A tracked slope mower has an open rectangular frame. This piece closes its front end and can run against a tall stump when the cutter deck is raised.

- Two side rails of 30 × 70 mm box section, 70 upright, run back from its ends. Their outer faces are 640 mm apart and their tops are level with this piece.
- It is joined to the rails for good and keeps the frame square.
- Worst load: both tracks at peak push 2.7 kN against a stump at mid-length.
- The cutter deck rises behind it. Measured from the frame's front face, nothing may reach further back than 35 mm between the rails.
- Outdoors, in rain and wet grass; no water may enter the rails' front ends.
- 400 a year.

The stump decides the section. Taken as a beam on rails 610 mm apart, 2.7 kN at the middle gives 2,700 × 0.61 / 4 = 412 N m. I use the rails' own 30 × 70 mm size with a 2.5 mm wall. Bent the weak way it has a section modulus of about 4,700 mm³, so the stress is 88 MPa, well inside S235. The 30 mm depth also stays clear of the deck.

Both ends are sawn at 45 degrees, 640 mm long at the front face and 580 mm at the rear. Mitred against the rails, the tubes close each other, so no end caps are needed and the weld runs round the whole section.

Three 8 mm holes go through the top wall and four through the front wall, drilled in a jig. They need plugs, or rain would run through the open mitres into the rails. The piece is welded in and powder coated with the frame.

The part in FreeCAD (millimetres):

```python
"""Front member. The origin is the middle of the tube, 15 behind the frame's front face; the front is toward -y and z is up.
RAIL_TOP and FRONT_FACE_Z are heights above the ground."""

import FreeCAD as App
import Part
from FreeCAD import Vector

FRAME_X = 320
RAIL_TOP = 316
RAIL_W, RAIL_H, TUBE_WALL, TUBE_R = 30, 70, 2.5, 4
RAIL_X, RAIL_Z = FRAME_X - RAIL_W / 2, RAIL_TOP - RAIL_H / 2
FRONT_HOLE, FRONT_TOP_HOLES, FRONT_FACE_HOLES, FRONT_FACE_Z = 8, (-157, 0, 157), (-235, -53, 53, 235), 302


def rounded_bar(width, height, radius):
    length = 2 * (FRAME_X + 1)
    bar = Part.makeBox(length, width, height, Vector(-length / 2, -width / 2, -height / 2))
    return bar.makeFillet(radius, [e for e in bar.Edges if e.BoundBox.XLength > FRAME_X])


def tube(width, height):
    outer = rounded_bar(width, height, TUBE_R)
    inner = rounded_bar(width - 2 * TUBE_WALL, height - 2 * TUBE_WALL, TUBE_R - TUBE_WALL)
    return outer.cut(inner)


member = tube(RAIL_W, RAIL_H)

# mitres
front_x, back_x = RAIL_X + RAIL_W, RAIL_X - RAIL_W
outline = Part.makePolygon([
    Vector(-front_x, -RAIL_W, -RAIL_H),
    Vector(front_x, -RAIL_W, -RAIL_H),
    Vector(back_x, RAIL_W, -RAIL_H),
    Vector(-back_x, RAIL_W, -RAIL_H),
    Vector(-front_x, -RAIL_W, -RAIL_H),
])
member = member.common(Part.Face(outline).extrude(Vector(0, 0, 2 * RAIL_H)))

holes = [Part.makeCylinder(FRONT_HOLE / 2, RAIL_H, Vector(x, 0, 0)) for x in FRONT_TOP_HOLES]
holes += [
    Part.makeCylinder(FRONT_HOLE / 2, RAIL_W, Vector(x, 0, FRONT_FACE_Z - RAIL_Z), Vector(0, -1, 0))
    for x in FRONT_FACE_HOLES
]
member = member.cut(holes)

result = member
Part.show(result)
```
